- Connects a removable tail boom to an aircraft's wing; there are two per aircraft.
- Datum: the rear end of the wing's socket; x aft.
- Socket: a pocket 22.3 mm square and 162 mm deep, in which the piece is glued.
- An 8 mm cross tube pins it at x = −144, 5 mm below its middle.
- The boom slides on from behind. It is 22.6 mm square inside and begins at x = 0.5.
- Two M4 bolts go sideways through boom and stub at x = 30 and 110. A wooden plug inside keeps them from crushing it.
- Load: the tail puts 40 N on each boom, 750 mm behind the datum.
- Must be light, because it lies behind the balance point.
- Dew and dust; 200 a year.

Pocket and boom are both square, so a square tube fits them without machining and can't turn. I use aluminium 6063-T6, 22 mm outside with a 1.2 mm wall, sawn to length and drilled in a jig.

The worst place is the short gap between socket and boom, where this tube is alone: 40 N × 750 mm = 30 N m. With a section modulus of 637 mm³ that is 47 MPa, so a thicker wall would only add weight.

The length is 290 mm: 162 mm fills the pocket, and 128 mm carries the boom. The last bolt's hole then has almost 16 mm of tube behind it. The boom has 0.3 mm of play on each side, enough to slide on when dusty.

The bolt holes are 4.2 mm and lie at mid-height, where tail lift stresses the walls least. The hole for the cross tube is 8.2 mm, so that the stub, already in its socket, slides onto the tube by hand.

CAD program (FreeCAD, mm):

```python
"""Boom stub. Here x runs aft from the wing's leading edge, and the socket's rear end lies at x = 412; the tube's middle is at y = z = 0."""

import FreeCAD as App
import Part
from FreeCAD import Vector

BOX_CORNER = 0.3  # inside a square tube
REAR_SPAR = (268, 11)
REAR_SPAR_D = 8
BOOM_Z = 16
STUB = 22
STUB_WALL = 1.2
STUB_ENDS = (250, 540)
STUB_BOLTS = (442, 522)


def cross_disc(d, y0, y1, at):
    """Round bosses or bores along y, at stations and heights."""
    return [Part.makeCylinder(d / 2, y1 - y0, Vector(x, y0, z), Vector(0, 1, 0)) for x, z in at]


def rounded_bar(size, radius, x0, x1):
    bar = Part.makeBox(x1 - x0, size, size, Vector(x0, -size / 2, -size / 2))
    long_edges = [e for e in bar.Edges if e.BoundBox.XLength > (x1 - x0) / 2]
    return bar.makeFillet(radius, long_edges)


def make_boom_stub():
    outer = rounded_bar(STUB, STUB_WALL + BOX_CORNER, *STUB_ENDS)
    inner = rounded_bar(STUB - 2 * STUB_WALL, BOX_CORNER, *STUB_ENDS)
    part = outer.cut(inner)
    bores = cross_disc(4.2, -STUB, STUB, [(x, 0) for x in STUB_BOLTS])
    bores += cross_disc(REAR_SPAR_D + 0.2, -STUB, STUB, [(REAR_SPAR[0], REAR_SPAR[1] - BOOM_Z)])
    return part.cut(bores)


result = make_boom_stub()
Part.show(result)
```
